- Job: cover a crane wheel's bearing where the axle ends inside its housing, limit the axle's side movement, and let grease in.
- Housing: outer face Ø205, bore Ø110, three M8 threads 16 deep on a Ø130 circle. Four more screws on Ø178 have their heads sunk 0.5 below this face.
- Bearing: a 6212, its outer face 19 below the housing's. The axle ends level with it and turns.
- The carriage's width varies, so 1 mm of play must remain in front of the bearing.
- Load: side force from the rail, estimated at a tenth of the 43 kN wheel load, 4.3 kN outward.
- Greased quarterly through an M10 × 1 nipple, reached from outside.
- Dusty, dry hall; 1,800 a year.

All that this cap has to do is round, so it is turned from C45 and needs only its screw holes drilled besides.

The spigot, Ø109.9, centres it in the housing and reaches 18 mm in, which leaves the 1 mm of play. A recess Ø98 and 6 deep leaves a rim about 5 mm wide. When the axle is pushed sideways, this rim stops the bearing's outer ring, while the turning inner ring and the axle's end stay clear.

The same recess is the grease chamber. The nipple sits in the middle, on a Ø70 boss, and feeds it through a straight Ø9 hole.

The flange is 8 thick and as large as the housing's face, so it also covers the sunk screw heads from dust. Three M8 screws share the side force, 4.3/3 = 1.4 kN each, which is little for that size.

CAD program (OpenSCAD, mm):

```openscad
// Closed bearing cap.

$fn = 192;

BEAM = 250;
AXLE_SHOULDER = 100;
HOUSING_FLANGE_D = 205;
HOUSING_FLANGE_T = 16;
CAP_T = 8;
CAP_BOSS_D = 70;
CAP_BOSS_T = 4;
CAP_RECESS_D = 98;
CAP_RECESS_T = 6;
NIPPLE_TAP_L = 8;
AXLE_FLOAT = 1;  // behind each cap, for the tolerance of the beam's width
CAP_SCREWS = [130, [30, 150, 270]];
BEARING_6212 = [60, 110, 22];
SLIP = 0.05;
AXLE_END = AXLE_SHOULDER + BEARING_6212[2];
CAP_REACH = BEAM / 2 + HOUSING_FLANGE_T - AXLE_END - AXLE_FLOAT;
CAP_TOP = CAP_T + CAP_BOSS_T;
CAP_SPIGOT_D = BEARING_6212[1] - 2 * SLIP;
EDGE = 1;
eps = 0.01;

// Half the cap's section in (radius, z), both ends chamfered.
module profile() {
    polygon([
        [0, -CAP_REACH],
        [CAP_SPIGOT_D / 2 - EDGE, -CAP_REACH],
        [CAP_SPIGOT_D / 2, -CAP_REACH + EDGE],
        [CAP_SPIGOT_D / 2, 0],
        [HOUSING_FLANGE_D / 2, 0],
        [HOUSING_FLANGE_D / 2, CAP_T],
        [CAP_BOSS_D / 2, CAP_T],
        [CAP_BOSS_D / 2, CAP_TOP - EDGE],
        [CAP_BOSS_D / 2 - EDGE, CAP_TOP],
        [0, CAP_TOP]
    ]);
}

// A hole down from z = 0, open at the top. Tapped holes have the thread's major diameter.
module drill(d, depth) {
    translate([0, 0, -depth])
        cylinder(d = d, h = depth + eps);
}

module bearing_cap() {
    difference() {
        rotate_extrude() profile();

        translate([0, 0, -CAP_REACH - eps])
            cylinder(d = CAP_RECESS_D, h = CAP_RECESS_T + eps);

        for (angle = CAP_SCREWS[1])
            rotate([0, 0, angle])
                translate([CAP_SCREWS[0] / 2, 0, CAP_T])
                    drill(9, CAP_T + eps);
    }
}

difference() {
    bearing_cap();
    translate([0, 0, CAP_TOP]) {
        drill(9, CAP_TOP + CAP_REACH);
        drill(10, NIPPLE_TAP_L);
    }
}
```
